In the first axis of a welding robot, one gear passes the motor's drive on to a reducer and turns round a fixed cable tube of 58 mm diameter. Heights count from the lower face of its lower bearing: that bearing (70 × 90 × 10) fills 0 to 10 mm, two opposite crank gears (module 1.25, 42 teeth, 63.75 mm centres) lie at 12 to 21 mm, the driving pinion (module 1.25, 43 teeth, 115 mm centres) at 44.5 to 60 mm, and a second like bearing at 61 to 71 mm, with room for 200 mm diameter above 33 mm. It carries up to 64 N m at 1,220 rpm in grease, each mesh may have only 0.05 mm of backlash, and 2,000 are needed a year.

The centres fix the teeth: 2 × 63.75 / 1.25 − 42 = 60 for the lower ring, and 2 × 115 / 1.25 − 43 = 141 for the upper. I make both on one piece of 16MnCr5, turned, hobbed and case-hardened, so no joint between them adds play. Journals and tooth flanks are ground after hardening: it can distort the gear by several hundredths, and 0.05 / (2 × tan 20°) = 0.07 mm on the radius would use up a mesh's whole backlash.

The bore is 62 mm, 2 mm clear of the tube all round. Under the roots of the small ring that leaves a wall of (71.9 − 62) / 2 = 4.9 mm. The small ring is 13 mm wide and overlaps the crank gears by 2 mm at each end. The large one is 11 mm wide, inside the pinion's width.

A 70 mm neck, 24 mm long, lies below the small ring's roots and lets a small hob, and then a grinding wheel of at most 40 mm diameter, run out before it meets the large wheel. A 76 mm shoulder supports only the upper bearing's inner ring. Each tooth is 0.025 mm thin, half of the backlash.

The part in build123d (millimetres):

```python
"""Centre gear. z = 300 is the lower face of the lower bearing, from which the brief counts heights."""

from math import acos, ceil, cos, degrees, pi, radians, sin, tan
from typing import NamedTuple
from build123d import *

X, Y, Z = Vector(1, 0, 0), Vector(0, 1, 0), Vector(0, 0, 1)
PRESS = 0.02
LEAD_IN = 0.5
BACKLASH = 0.04  # of a spur mesh, in modules; each gear gives half
SEAL_RAMP = 25  # degrees, where a shaft enters a lip seal
PITCH = {3: 0.5, 4: 0.7, 5: 0.8, 6: 1, 8: 1.25, 10: 1.5, 12: 1.75, 16: 2, 20: 1.5}
TAP_DRILL = {3: 2.5, 4: 3.3, 5: 4.2, 6: 5, 8: 6.8, 10: 8.5, 12: 10.2, 20: 18.5}
CLEARANCE = {3: 3.4, 4: 4.5, 5: 5.5, 6: 6.6, 8: 9, 10: 11, 12: 13.5, 16: 18}
COUNTERBORE = {3: 6.5, 4: 8, 5: 10, 6: 11, 8: 15, 10: 18, 12: 20}
HARD_WASHERS = {5: (10, 1), 6: (14, 2), 8: (18, 2), 10: (21.5, 2)}  # outside, thickness; captive, where the screws of a main joint bear on aluminium


class Cut(NamedTuple):
    """Like machined features: drill, tap, ream, spot (flat-bottomed), pocket, seat (a fit), bore (a fit without chamfer), groove, slot or face.

    d of a slot is (width, height), and that of a face may be.
    """
    kind: str
    spots: list
    out: Vector
    d: float
    depth: float

    def at(self, place):
        return self._replace(spots=[point(place, p) for p in self.spots], out=direction(place, self.out))


class Bolts(NamedTuple):
    """A set of cap screws. spots lie in the joint's face; grip is what they clamp; sunk is the depth of the counterbore."""
    spots: list
    out: Vector
    d: int
    length: int
    grip: float
    sunk: float = 0
    washers: bool = False

    def at(self, place):
        return self._replace(spots=[point(place, p) for p in self.spots], out=direction(place, self.out))

    def heads(self, above=0):
        return [p + self.out * (self.grip + above) for p in self.spots]

    def through(self):
        room = HARD_WASHERS[self.d][0] + 0.5 if self.washers else COUNTERBORE[self.d]
        counterbores = [Cut("spot", self.heads(self.sunk), self.out, room, self.sunk)] if self.sunk else []
        return counterbores + [Cut("drill", self.heads(), self.out, CLEARANCE[self.d], self.grip + 0.5)]

    def nutted(self, wall):
        """The same screws where they come out of a wall behind the joint, and take nuts."""
        return self._replace(spots=[p - self.out * wall for p in self.spots], grip=wall)

    def tapped(self, wall=0):
        """wall: the thread runs right through a wall so thick."""
        return [Cut("tap", self.spots, self.out, self.d, ceil(max(self.length - self.grip, wall) + 2 * PITCH[self.d]))]


def point(place, p):
    return (place * Pos(Vector(p))).position


def direction(place, way):
    return Vector([round(v, 9) for v in point(place, way) - place.position])


def across(axis, at):
    """The sketch plane across an axis. Its coordinates are (Y, Z) across X, (X, Z) across Y and (X, Y) across Z."""
    return Plane.YZ.offset(at) if axis.X else Plane.XZ.offset(-at) if axis.Y else Plane.XY.offset(at)


def spots(axis, at, pairs):
    return [across(axis, at).from_local_coords(p) for p in pairs]


def polar(r, angles, centre=(0, 0)):
    return [(centre[0] + r * cos(radians(a)), centre[1] + r * sin(radians(a))) for a in angles]


def every(count, start=0):
    return [start + 360 * k / count for k in range(count)]


def oblong(u0, u1, v0, v1):
    return [(u0, v0), (u1, v0), (u1, v1), (u0, v1)]


def seat(origin, out, x=None):
    """The place of a piece whose own Z points along out."""
    return Plane(origin=Vector(origin), x_dir=x or (Y if abs(out.X) > 0.9 else X), z_dir=out).location


def outline(axis, at, corners, r=0):
    """A sketch of straight sides; real corners are rounded by r, and the slight ridges of a parting line are not."""
    with BuildSketch() as flat:
        Polygon(*corners, align=None)
        if r:
            ways = [(Vector(b) - Vector(a)).normalized() for a, b in zip(corners[-1:] + corners, corners + corners[:1])]
            sharp = [Vector(c) for c, a, b in zip(corners, ways, ways[1:]) if a.get_angle(b) > 12]
            fillet([v for v in flat.vertices() if any((Vector(v) - c).length < 0.01 for c in sharp)], r)
    face = flat.sketch.face()
    return across(axis, at) * (face if face.normal_at().Z > 0 else -face)


def prism(axis, start, end, corners, r=0, mode=Mode.ADD):
    extrude(outline(axis, start, corners, r), amount=end - start, dir=axis, mode=mode)


def spun(half, place=Location(), mode=Mode.ADD):
    """A body of revolution from the corners (radius, height) of its half section."""
    revolve(place * outline(Y, 0, half), Axis(place.position, direction(place, Z)), mode=mode)


def cutter(cut):
    """What one tool takes away, below its own z = 0."""
    with BuildPart() as tool:
        if cut.kind == "slot":
            with BuildSketch():
                SlotOverall(max(cut.d), min(cut.d), rotation=90 * (cut.d[1] > cut.d[0]))
            extrude(amount=-cut.depth)
        elif isinstance(cut.d, tuple):
            Box(*cut.d, cut.depth, align=(Align.CENTER, Align.CENTER, Align.MAX))
        else:
            r, z = cut.d / 2, -cut.depth
            wall = [(r + LEAD_IN, 0), (r, -LEAD_IN), (r, z)] if cut.kind == "seat" else [(r, 0), (r, z)]
            if cut.kind in ("tap", "ream"):
                r, deeper = (TAP_DRILL[cut.d] / 2, 2 * PITCH[cut.d]) if cut.kind == "tap" else (r - 0.1, 1)
                wall += [(r, z), (r, z - deeper)]
                z -= deeper
            spun([(0, 0), *wall, (0, z - r * tan(radians(20)) * (cut.kind in ("drill", "tap", "ream")))])
    return tool.part


def machine(cuts):
    tools = [cutter(cut).solid() for cut in cuts]
    add([seat(p, cut.out) * tool for cut, tool in zip(cuts, tools) for p in cut.spots], mode=Mode.SUBTRACT)


def contour(steps, inside=False):
    """Corners (radius, z) of a turned face from steps [z0, (d, z1), (d, z2) ...], with a chamfer on every outer corner. A seal's track (d, z, nose) starts with a ramp from that diameter."""
    corners, side, z0 = [], -1 if inside else 1, steps[0]
    for k, (d, z1, *nose) in enumerate(steps[1:], 1):
        for z, way, beside in ((z0, 1, steps[k - 1][0] if k > 1 else None), (z1, -1, steps[k + 1][0] if k + 1 < len(steps) else None)):
            free = (beside is None or side * (d - beside) > 2 * LEAD_IN) and d >= 8
            if nose and way > 0:
                corners += [(nose[0] / 2, z), (d / 2, z + round((d - nose[0]) / 2 / tan(radians(SEAL_RAMP))))]
            else:
                corners += [(d / 2 - side * LEAD_IN, z), (d / 2, z + way * LEAD_IN)][::way] if free else [(d / 2, z)]
        z0 = z1
    return corners


def turned(outside, inside=None):
    spun(contour(outside) + (contour(inside, True)[::-1] if inside else [(0, outside[-1][1]), (0, outside[0])]))


class Teeth(NamedTuple):
    module: float
    count: int
    start: float
    end: float
    thinned: float = BACKLASH / 2  # in modules

    @property
    def tip(self):
        return self.module * (self.count + 2)

    @property
    def thinning(self):
        return self.thinned * self.module


def involute(pitch, thickness, radii):
    """Radius and half the tooth's angle along a flank of 20 degrees, from its thickness on the pitch circle."""
    leans = [acos(min(pitch * cos(radians(20)) / r, 1)) for r in radii]
    return [(r, degrees(thickness / (2 * pitch) + tan(radians(20)) - radians(20) - tan(lean) + lean)) for r, lean in zip(radii, leans)]


def gear_outline(teeth):
    """The first tooth lies on +X."""
    pitch, tip, step = teeth.module * teeth.count / 2, teeth.tip / 2 + 0.05, 360 / teeth.count
    root = pitch - 1.25 * teeth.module
    low = max(pitch * cos(radians(20)), root + 0.2)
    flank = involute(pitch, pi * teeth.module / 2 - teeth.thinning, (root, low, (low + pitch) / 2, pitch, (pitch + tip) / 2, tip))
    with BuildLine() as tooth:
        near, far = ([polar(r, [side * angle])[0] for r, angle in flank] for side in (-1, 1))
        for corners in (near, far):
            Line(*corners[:2])
            ThreePointArc(*corners[1:4])
            ThreePointArc(*corners[3:])
        Line(near[-1], far[-1])
        Line(far[0], polar(root, [step - flank[0][1]])[0])
    return Wire([edge.rotate(Axis.Z, angle) for angle in every(teeth.count) for edge in tooth.edges()])


def toothed(teeth):
    gaps = Pos(0, 0, teeth.start) * Face(Wire.make_circle(teeth.tip / 2 + 1), [gear_outline(teeth)])
    extrude(gaps, amount=teeth.end - teeth.start, dir=Z, clean=False, mode=Mode.SUBTRACT)


KEYS = {11: (4, 1.5), 12: (4, 1.5), 17: (5, 2), 19: (6, 2.5), 24: (8, 3)}  # DIN 6885 by shaft: width, height above the shaft


def keyway(shaft, start, end):
    width, above = KEYS[shaft]
    prism(Z, start, end, oblong(0, shaft / 2 + above + 0.3, -width / 2, width / 2), mode=Mode.SUBTRACT)


class Reducer(NamedTuple):
    """z = 0 is the carrier's mounting face. Two cranks move two lobed discs, half a turn apart, in the ring of pins of the case."""
    case_d: float
    case_from: float
    case_to: float
    spigot_d: float
    carrier_d: float
    bore: float
    flange: float
    disc: float
    carrier_to: float
    pins: int
    pin_circle: float
    pin_d: float
    throw: float
    crank_d: float
    module: float
    sun: int
    wheel: int
    carrier_bolts: Bolts
    case_bolts: Bolts
    carrier_dowels: tuple = ()
    case_dowels: tuple = ()

    @property
    def cranks(self):
        return polar(self.module * (self.sun + self.wheel) / 2, (0, 180))

    @property
    def pillars(self):
        return [(v, u) for u, v in self.cranks]

    @property
    def teeth(self):
        return Teeth(self.module, self.wheel, self.carrier_to + 2, self.carrier_to + 11)

    @property
    def ratio(self):
        return self.pins * self.wheel / self.sun


CARRIER_ANGLES = [a for a in every(12) if a % 180]
J1_REDUCER = Reducer(250, 8, 81, 200, 184, 66, 25, 11, 66, 52, 200, 6, 1.3, 26, 1.25, 60, 42,
                     Bolts(spots(Z, 0, polar(70, CARRIER_ANGLES)), -Z, 12, 35, 21, 4),
                     Bolts(spots(Z, 81, polar(116.5, (30, 45, *range(135, 286, 15)))), Z, 10, 45, 29, 30))
CENTRE_TEETH = Teeth(J1_REDUCER.module, 141, 347, 358)
GEAR_CEILING = 361
SUN_TEETH = Teeth(J1_REDUCER.module, J1_REDUCER.sun, 310, 323)
CENTRE_JOURNAL = 70 + PRESS / 2
CENTRE_GEAR = [300, (CENTRE_JOURNAL, SUN_TEETH.start), (SUN_TEETH.tip, SUN_TEETH.end), (70, CENTRE_TEETH.start), (CENTRE_TEETH.tip, CENTRE_TEETH.end), (76, GEAR_CEILING), (CENTRE_JOURNAL, GEAR_CEILING + 10)], [300, (62, GEAR_CEILING + 10)]
shape = CENTRE_GEAR
cuts = ()
teeth = [SUN_TEETH, CENTRE_TEETH]
keyed = None

with BuildPart() as piece:
    turned(*shape)
    for toothing in teeth:
        toothed(toothing)
    if keyed:
        keyway(*keyed)
    if cuts:
        machine(cuts)

result = piece.part
```
